Two copper bars that distribute 88.8 V, at up to 240 A, need an insulating base on the 3 mm plywood equipment tray of an unmanned aircraft. From the base's middle (x left, y aft, mm), the bars are 118 × 16 × 6 and lie along x, the plus bar centred at (0, -14) and the minus bar at (-10, 14); M5 screws through the cable lugs may reach the bars' undersides. The tray has M4 bolts at x ±62, y 0, and a finger guard over the plus bar is held by 2.9 mm tapping screws at x ±73, y -16. Sixty a year are built, and they see vibration and -20 to +55 °C.

Heat does not rule out plastic: a bar has about 0.02 mΩ, so even 240 A makes only some 1.2 W. At 60 a year a mould does not pay, so the base is powder printed in PA12.

It is a plate of 156 × 56 × 7 mm. Each bar lies in a pocket 4 mm deep with 0.3 mm of play all round, bonded in, and stands 2 mm proud so that lugs sit on copper. A rib 11.4 mm wide separates the pockets.

Under each bar a groove 7 mm wide and 1.5 mm deep clears the screws' tips, and 1.5 mm of nylon remains below it. The M4 heads are sunk near the base's ends in 8.4 mm counterbores, on a 3 mm floor. Two 2.3 mm pilot holes take the guard's screws.

The model, in build123d:

```python
"""Bus base."""

from build123d import *

SLIP = 0.3  # play of what is pushed into a laser-cut or printed hole and bonded there
CLEAR = {2: 2.4, 3: 3.4, 4: 4.5, 5: 5.5, 6: 6.6}
TAPPING = 2.9
BUS_BASE = (156, 56, 7)
BUS_BAR = (118, 16, 6)
BUS_APART = 28
BUS_FIXING_X = 62
BUS_COVER_SCREWS = ((73, -16), (-73, -16))
SEATED = (Align.CENTER, Align.CENTER, Align.MIN)


def rounded_box(w, l, h, radius, edge=0):
    with BuildPart() as part:
        with BuildSketch():
            RectangleRounded(w, l, radius)
        extrude(amount=h)
        if edge:
            fillet(part.edges().group_by(Axis.Z)[-1], edge)
    return part.part


FOOT_T = 3
BARS_AT = ((0, -BUS_APART / 2), (-10, BUS_APART / 2))  # plus, minus

with BuildPart() as base:
    add(rounded_box(*BUS_BASE, 5))
    with Locations(*[(x, y, FOOT_T) for x, y in BARS_AT]):
        Box(BUS_BAR[0] + 2 * SLIP, BUS_BAR[1] + 2 * SLIP, BUS_BASE[2], align=SEATED, mode=Mode.SUBTRACT)
    # a groove under each bar clears the screws' tips
    with Locations(*[(x, y, FOOT_T / 2) for x, y in BARS_AT]):
        Box(BUS_BAR[0] - 10, 7, FOOT_T, align=SEATED, mode=Mode.SUBTRACT)
    with Locations(*[(s * BUS_FIXING_X, 0, FOOT_T) for s in (1, -1)]):
        Cylinder(4.2, BUS_BASE[2], align=SEATED, mode=Mode.SUBTRACT)
        Hole(CLEAR[4] / 2)
    with Locations(*BUS_COVER_SCREWS):
        Hole(0.4 * TAPPING)

result = base.part
```
